Link between hip, crank and foot of a small clockwork walker. 4,000 a year.

Positions are below the hip axis and outward from the motor case's face.
- **Hip:** 2 mm steel pin; 4.3 mm free between the case and a clip.
- **Crank:** axis 12.8 mm down; a 1.6 mm pin circles it at 1.8 mm radius. The crank's disc ends 2.5 mm out, the pin 4.4 mm.
- **Ankle:** 2 mm pin, 24 mm down, between cheeks 0.85 and 10.45 mm out.
- **In the way:** a 1.5 mm shaft, 5.5 mm down and 4.5 mm ahead; a wall 5.75 mm out, down to 17 mm.

The crank swings the link 8 degrees each way with very little torque. The foot may stray at most 0.45 mm inward, or it rubs on its neighbour. Worst loads: 20 N forward at the ankle, or 25 N upward.

Acetal runs dry on steel and moulds this shape in one shot: a flat blade 1.6 mm thick with a long eye at each end. The blade lies between the crank's disc and the wall.

Sideways stray decides the eyes. The hip eye is 4.2 mm long, 3.8 between its lead-ins, and the ankle eye 9.4. With 2.03 mm bores the foot strays 0.03 / 3.8 x 24 = 0.19 mm, plus 0.15 of end play: 0.34 in all. A mould won't hold such bores, so they are cored small and reamed.

The crank's pin runs in a slot 1.8 mm wide with 0.3 mm to spare at each end of its travel. The blade is widest there, 5.4 mm, and tapers to 3.6 at the eyes, which leaves more room beside the shaft. A push at the ankle with the pin at its highest, 13 mm above, gives 20 x 13 / 7.5 = 35 MPa. The 25 N upward acts 2.2 mm off the blade's middle and bends it to 25 x 2.2 / 1.54 = 36 MPa. Both are about half of acetal's strength.

The part in CadQuery (millimetres):

```python
"""Leg. Widest where the crank's pin runs in its slot."""

import cadquery as cq

CASE_W = 7.5
HIP_Z = 27
CRANK_Z = 14.2
LEAD_IN = 0.2
PIN_PLAY = 0.2
EYE_REAM = 2.03
HIP_PLAY, ANKLE_PLAY = 0.05, 0.1  # at each end of the eye
HIP_W, EYE_R, LEG_T, LEG_W, STAY_W = 4.2, 1.9, 1.6, 5.4, 3.6
THROW = 1.8
CRANK_PIN_D = 1.6
LEG_X = CASE_W / 2 + HIP_PLAY + HIP_W  # outer face of blade and hip eye
SOLE_X = 9.4
SOLE_W = 12
SOLE_T = 1.2
SOLE_ROOM = SOLE_W - 2 * SOLE_T
TYRE_D = 6
AXLE_Z = TYRE_D / 2
LEG_L = HIP_Z - AXLE_Z


def bore(d, length):
    """A hole from z = 0 up to length, with a lead-in at each end."""
    return (
        cq.Workplane("XZ")
        .polyline([(0, 0), (d / 2 + LEAD_IN, 0), (d / 2, LEAD_IN), (d / 2, length - LEAD_IN), (d / 2 + LEAD_IN, length), (0, length)])
        .close()
        .revolve(360, (0, 0, 0), (0, 1, 0))
    )


HIP_SPAN = (-HIP_W, HIP_W)  # start and length of each eye, from the blade's outer face
ANKLE_SPAN = (SOLE_X - SOLE_ROOM / 2 + ANKLE_PLAY - LEG_X, SOLE_ROOM - 2 * ANKLE_PLAY)


def link(blade, hole):
    """A blade under z = 0 that hangs from the origin, with a long eye at hip and ankle; turned about Y it fits the other side."""
    part = blade.extrude(-LEG_T)
    for y, (start, length) in ((0, HIP_SPAN), (-LEG_L, ANKLE_SPAN)):
        eye = cq.Workplane("XY", origin=(0, y, start)).circle(EYE_R).extrude(length)
        part = part.union(eye).cut(bore(hole, length).translate((0, y, start)))
    return part


hole = EYE_REAM

slot = CRANK_Z - HIP_Z
edge = [(STAY_W / 2, 0), (LEG_W / 2, slot + THROW), (LEG_W / 2, slot - THROW), (STAY_W / 2, -LEG_L)]
blade = (
    cq.Workplane("XY")
    .polyline(edge[::-1] + [(-x, y) for x, y in edge])
    .close()
    .moveTo(0, slot)
    .slot2D(2 * (THROW + PIN_PLAY) + CRANK_PIN_D + PIN_PLAY, CRANK_PIN_D + PIN_PLAY, 90)
)

result = link(blade, hole)
```
